Leads run through an open channel in the fork of a camera gimbal, right behind the moving camera. A cover is needed that keeps them in. The datum is where the fork's roll and pitch axes cross; d runs back along the roll axis.

- The fork's front face is flat at d = 15.6 out to x = ±10.8, then runs forward at 45° to x = ±15.6, d = 10.8. The cover must lie flush with it.
- Channel: a round room of radius 8.7 about the roll axis, with arms 9.4 high to both sides. Its floor is at d = 18.3. Three screw heads of Ø2.5 stand 0.5 high on it at radius 6.5, one straight above the roll axis and two 30° below level.
- Two bosses at radius 7.2, 30° above level on each side, faces at d = 16.5, with Ø1.0 pilots for M1.2 screws.
- The cradle sweeps a radius of 14.4 about the pitch axis out to x = ±7.6, and less beyond: its cheeks, which reach x = ±16.1, sweep 10.5.
- A Ø16 lens whose front is 17.9 from the datum swings back to 35° below the roll axis, and so passes through the cover's plane. Leads must not get in its way.
- Removable for changing leads. 20,000 a year.

Only 1.2 mm separates this cover's disc from the passing cradle, and only 0.4 the ends of its wings, so nothing may stand proud. It is a PA6-GF30 moulding, 0.9 thick, from a two-plate tool whose parting follows the bent wings.

A disc of Ø18 covers the round room, and wings 10.6 high follow the 45° faces almost to x = ±15.5. They overlap the 9.4 channel by 0.6 on each edge. Each bend is rounded at R2 on the side toward the channel; toward the cradle its corner is sharp, like the fork's.

The lens needs a cut through the lower part of the disc, its own radius plus 0.3. An open cut would let leads sag into the lens's path, so a lip 1.2 deep runs along the cut's edge on the inside and fences them off. It ends at d = 17.7, only 0.1 short of the two lower screw heads, so it can't be deeper.

Two M1.2 screws hold it, high on the disc and away from the cut. Their Ø2.2 countersinks bring the heads flush.

CAD program (build123d, mm):

```python
"""Yoke cover."""

from math import cos, radians, sin
from build123d import *

TILT = 22.5  # the roll axis rises so much toward the front
PITCH_RANGE = 120
OVERRUN = 4  # the hard stops stand about so far past each range
COVER_T = 0.9
SEAM = 0.12  # gap round a sunk cover
RUNNING_GAP = 0.3  # between links that move
SMALL_CLEAR_D = 1.3
FLUSH_CSK_D = 2.2
HOUSING_D = 22.0
TAIL_W = 10.6
YOKE_FRONT = 15.6
YOKE_BACK = 20.4
INNER_ELBOW_D = 10.8
YOKE_COVER_D, YOKE_SCREW_R, YOKE_SCREW_ANGLES, YOKE_LIP_H, YOKE_KNEE_R = 18.0, 7.2, (30, 150), 1.2, 2
CAMERA_L, LENS_D = 24.5, 16  # the largest camera; the kit's is 19 x 19 x 24, with a lens of 14


def polar(radius, angles):
    return [(radius * cos(radians(a)), radius * sin(radians(a))) for a in angles]


def across(d):
    """The plane square to the roll axis at y = d, with x and the upward z on it; it faces forward."""
    return Plane.XZ.offset(-d)


def outline(plane, *corners):
    """A closed sketch through corners; a third number rounds that corner."""
    with BuildSketch(plane) as sketch:
        Polygon(*[c[:2] for c in corners], align=None)
        for corner in corners:
            if len(corner) == 3:
                fillet(sketch.vertices().sort_by_distance((*corner[:2], 0))[0], corner[2])
    return sketch.sketch


def mirrored(half):
    """Corners of a symmetric outline, from those on +x."""
    return [*half, *[(-c[0], *c[1:]) for c in reversed(half)]]


def yoke_inside(shift=0.0):
    """Corners on +x of the yoke's face toward the cradle; shifted, of a face that lies so much deeper."""
    slant = YOKE_FRONT + INNER_ELBOW_D + shift * 2 ** 0.5
    return [(YOKE_FRONT, slant - YOKE_FRONT), (slant - YOKE_FRONT - shift, YOKE_FRONT + shift)]


def yoke_cover_body(grow, proud):
    with BuildPart() as body:
        wing, knee = yoke_inside(COVER_T)
        extrude(outline(Plane.XY, *mirrored(yoke_inside(-proud)), *mirrored([wing, (*knee, YOKE_KNEE_R)])[::-1]), amount=HOUSING_D, both=True)
        with BuildSketch(across(0)):
            Circle(YOKE_COVER_D / 2 + grow)
            Rectangle(2 * (YOKE_FRONT - SEAM + grow), TAIL_W + 2 * grow)
        extrude(amount=-YOKE_BACK, mode=Mode.INTERSECT)
    return body.part


def lens_room(grow=0.0):
    """What the largest camera's lens sweeps as it looks down and back; the kit's stays inside it up to the hard stop"""
    radius, lean = LENS_D / 2 + RUNNING_GAP + grow, radians(180 - TILT - PITCH_RANGE - OVERRUN / 2)
    with BuildPart() as room:
        with BuildSketch(Plane((0, 0, 0), (1, 0, 0), (0, cos(lean), -sin(lean)))):
            SlotCenterPoint((0, CAMERA_L), (0, 0), 2 * radius)
        extrude(amount=2 * CAMERA_L)
    return room.part


with BuildPart() as cover:
    # Lip that keeps the cables out of the lens's notch
    with BuildSketch(across(YOKE_FRONT + COVER_T)):
        Circle(YOKE_COVER_D / 2 - 2 * RUNNING_GAP)
    extrude(amount=-YOKE_LIP_H)
    add(lens_room(COVER_T), mode=Mode.INTERSECT)
    add(yoke_cover_body(0, 0))
    add(lens_room(), mode=Mode.SUBTRACT)
    with Locations([across(YOKE_FRONT).location * Location(spot) for spot in polar(YOKE_SCREW_R, YOKE_SCREW_ANGLES)]):
        CounterSinkHole(SMALL_CLEAR_D / 2, FLUSH_CSK_D / 2, counter_sink_angle=90)

result = cover.part
```
